The cast base of a floor-mounted industrial robot is open underneath, so that fitters can reach the bolts and cables inside. This part closes the opening.

- The base has a round recess, 352 mm in diameter, whose seat lies 9 mm above the workshop floor. Inside the seat the opening is 316 mm wide.
- A 1 mm rubber gasket lies on the seat.
- Twelve M5 threads, 11 mm deep, stand evenly on a 334 mm circle in the seat, the first at 15° from the base's axis.
- Nothing, screw heads included, may touch the floor.
- It carries no load beyond the gasket's pressure, and keeps out dust and splashed coolant (IP54). The floor is often wet.
- It comes off for service.
- 400 a year.

A flat disc is enough, since the part only has to press a gasket. I cut it by laser from 2 mm mild steel, which needs no tool, and zinc plate it against the wet floor.

The diameter is 350 mm, which leaves 1 mm all round in the recess. Twelve 5.5 mm holes match the threads. The screws are 334 × π / 12 = 87 mm apart.

Height decides the rest. Gasket, plate and an M5 button head add up to 1 + 2 + 2.75 = 5.75 mm below the seat, so the heads stay 3.25 mm off the floor. A cap head, 5 mm high, would leave only 1 mm. There are no bends or stiffening beads; the plate comes away downward once the screws are out. No key fits into the 3.25 mm under the heads, so for service the robot is first unbolted from the floor and lifted onto stands. These are bolted to its feet and to the floor, clear of the plate, before anyone reaches underneath: loose, the robot can tip over when its arm reaches out.

CAD program (OpenSCAD, mm):

```openscad
// Floor plate. z = 0 is its lower face, 6 mm above the workshop floor.

$fn = 96;

FLOOR_D = 350;
FLOOR_SHEET = 2;

// The screws: clearance hole for M5, and their places round the axis.
FLOOR_BOLT_CLEARANCE = 5.5;
FLOOR_BOLT_CIRCLE = 334;
FLOOR_BOLT_COUNT = 12;
FLOOR_BOLT_START = 15;

// A flat outline less round holes.
module floor_outline() {
    difference() {
        circle(d = FLOOR_D, $fn = 360);
        for (k = [0 : FLOOR_BOLT_COUNT - 1])
            rotate(FLOOR_BOLT_START + 360 * k / FLOOR_BOLT_COUNT)
                translate([FLOOR_BOLT_CIRCLE / 2, 0])
                    circle(d = FLOOR_BOLT_CLEARANCE);
    }
}

linear_extrude(FLOOR_SHEET)
    floor_outline();
```
